- One end of a motor-driven hip joint: it carries a bearing and a hollow-shaft potentiometer, and covers the motor's back.
- Datum: the middle of the hip's body, along the joint's axis.
- Body: 30 mm bore, end face at 17.5 mm; a dog screw with a 1.9 mm point enters radially at 12.5 mm. The sleeve must come out for a motor change and return at the same angle.
- Bearing 25 x 32 x 4 mm from 44 to 48 mm; its inner ring is 27.6 mm across. The turning collar round it also starts at 44 mm.
- Potentiometer: 22 x 5.5 mm, outer end at 48 mm, with a 3 mm boss, 1.5 mm long, 8.5 mm off axis on the dog screw's side.
- Inside: a 22 mm motor with a 2 mm lead beside it.
- Loads: 114 N radial at the bearing; 125 N axial, pressing the bearing toward the body.
- Dust. 24 a year.

All the interfaces are round and share one axis, so the sleeve is turned from aluminium 6061-T6 bar and anodised.

A 29.98 mm spigot slides 10 mm into the body. The 32 mm tube behind it makes a shoulder on the end face and takes the thrust toward the body, so the dog screw only sets the angle and keeps the sleeve in. Its 2 mm hole and the hole for the potentiometer's boss fix the zero after each motor change.

The bore is 28 mm, which leaves 3 mm round the motor for the lead. The spigot wall is then only 1 mm, but 114 N x 28.5 mm over 630 mm³ is just 5 MPa.

At the outer end a 25 mm journal carries the bearing outside and the potentiometer inside, with 1.5 mm between them. A ledge 1.5 mm thick backs the potentiometer. The bearing's shoulder is 27.4 mm, so it touches the inner ring alone. A 35 mm lip runs 0.7 mm from the turning collar and keeps coarse dust off the seal.

The part in build123d (millimetres):

```python
"""Sensor sleeve. Holds the potentiometer and carries the sensor collar's bearing; one dog screw clocks it, and frees it when the motor is changed."""

from build123d import *

SEAT = 0.008
SLIP = 0.04
PLAY = 0.1
SNUG = 0.02
LEAD = 0.3  # lead-in chamfer
DOG = (1.9, 1)
DOG_HOLE = 2
CROSS = 35
CROSS_BORE = 30
SENSOR_BORE = 28
SPAN = 44  # to the collars' inner faces
SPIGOT_L = 10
SLEEVE_DOG = (CROSS - SPIGOT_L) / 2  # where a dog screw holds the sensor sleeve
SENSOR_D, SENSOR_LIP = 32, (35, 2.3)
SENSOR_LEDGE = (12, 1.5)  # under the potentiometer
BEARING_BORE = 25
BEARING_W = 4
SHOULDER_D, SHOULDER_L = 27.4, 0.7
NOSE = SPAN + BEARING_W
POT_D = 22
POT_T = 5.5
POT_BOSS = (3, 1.5)
POT_LEAD_R = 8.5


def turned(*points):
    """The half section of a round piece about z, from (diameter, z) corners."""
    with BuildSketch(Plane.XZ) as section:
        Polygon(*[(d / 2, z) for d, z in points], align=None)
    return section.sketch


def rim(part, d, z):
    """The round edge of that diameter at that height."""
    return part.edges().filter_by(GeomType.CIRCLE).filter_by(lambda e: abs(e.radius - d / 2) < 1e-3 and abs(e.arc_center.Z - z) < 1e-3)


def facing(origin, normal):
    return Plane(origin, z_dir=normal).location


spigot, journal, root, lip, seat, pot = CROSS_BORE - SNUG, BEARING_BORE + SEAT, CROSS / 2, SPAN - SHOULDER_L, NOSE - POT_T, POT_D + SLIP
with BuildPart() as sleeve:
    revolve(turned((SENSOR_BORE, root - SPIGOT_L), (spigot, root - SPIGOT_L), (spigot, root), (SENSOR_D, root), (SENSOR_D, lip - SENSOR_LIP[1]), (SENSOR_LIP[0], lip - SENSOR_LIP[1]),
                   (SENSOR_LIP[0], lip), (SHOULDER_D, lip), (SHOULDER_D, SPAN), (journal, SPAN), (journal, NOSE), (pot, NOSE), (pot, seat),
                   (SENSOR_LEDGE[0], seat), (SENSOR_LEDGE[0], seat - SENSOR_LEDGE[1]), (SENSOR_BORE, seat - SENSOR_LEDGE[1])))
    chamfer(rim(sleeve, spigot, root - SPIGOT_L) + rim(sleeve, journal, NOSE) + rim(sleeve, pot, NOSE), LEAD)
    with Locations((POT_LEAD_R, 0, seat)):
        Hole((POT_BOSS[0] + PLAY) / 2, SENSOR_LEDGE[1])
    with Locations(facing((spigot / 2, 0, SLEEVE_DOG), (1, 0, 0))):
        Hole(DOG_HOLE / 2, 2 * DOG[1])

result = sleeve.part
```
